- Pushes the handles of a tube cutter apart whenever the hand relaxes. The jaws swing 49°, and it must still press when they are fully open.
- Datum: pivot axis, jaws shut; y toward the jaw.
- It sits round a hub 13.5 mm in diameter, in a space 5.8 mm deep along the axis.
- One end pushes on the body's wall near x = 16, y = -18. The other pushes on the moving handle's wall, x = -9 at y = -11.
- Moment wanted: at least 80 N mm open, and no more than 350 N mm shut, so that the hand hardly feels it.
- Thousands of openings a year, in damp and dust; 100,000 springs a year.

The hub is there already, so a torsion spring round it needs no other support. It is coiled from 1.3 mm spring steel wire and blackened.

Closing winds the coil tighter, so the shut state sets its diameter. At a mean radius of 8.3 mm the inside is 15.3 mm, which still leaves 0.9 mm all round the hub. About 2.4 turns at 1.33 mm pitch take 4.6 mm of the 5.8 mm depth.

The leg on the body is 22.1 mm long and meets the wall near its tip. The leg on the handle is 11 mm long and lies along its wall.

The rate is about 3.4 N mm per degree (206,000 × 1.3⁴ / (10.8 × 16.6 × 2.65) per turn), so the swing adds about 170 N mm. Some 32° of preload gives an estimated 110 N mm open and 280 shut, still to be tested.

The program draws the spring wound up, with the jaws shut; one coiled to that shape would not press at all. It must be coiled with 81° less wrap (49 + 32), so 798° in all, at a mean radius of about 9.1 mm.

CAD program (CadQuery, mm):

```python
"""Opening spring, wound up as it sits with the jaws shut; this is not its free shape.

z is the pivot axis, and z = 0 the middle of the wire in the body's leg.
Turn the part 21 degrees about z, from x toward y, to bring it to the brief's datum.
"""

import math

import cadquery as cq

OPENER_TURN = 21
OPENER = dict(wire=1.3, radius=8.3, pitch=1.33, wrap=900 - OPENER_TURN, first=22.1, second=11)


def wire_path(radius, pitch, wrap, first, second, **_):
    """The centre line of a torsion spring about z. Its coil starts on +x."""
    angle = math.radians(wrap)
    height = pitch * wrap / 360
    out = cq.Vector(-math.sin(angle), math.cos(angle), 0)
    end = cq.Vector(radius * math.cos(angle), radius * math.sin(angle), height)
    start = cq.Edge.makeLine(cq.Vector(radius, -first, 0), cq.Vector(radius, 0, 0))
    coil = cq.Wire.makeHelix(pitch, height, radius)
    leg = cq.Edge.makeLine(end, end + out * second)
    return cq.Wire.assembleEdges([start, *coil.Edges(), leg])


sizes = OPENER

path = wire_path(**sizes)
spring = (
    cq.Workplane("ZX", origin=(sizes["radius"], -sizes["first"], 0))
    .circle(sizes["wire"] / 2)
    .sweep(path, transition="transformed")
)

result = spring
```
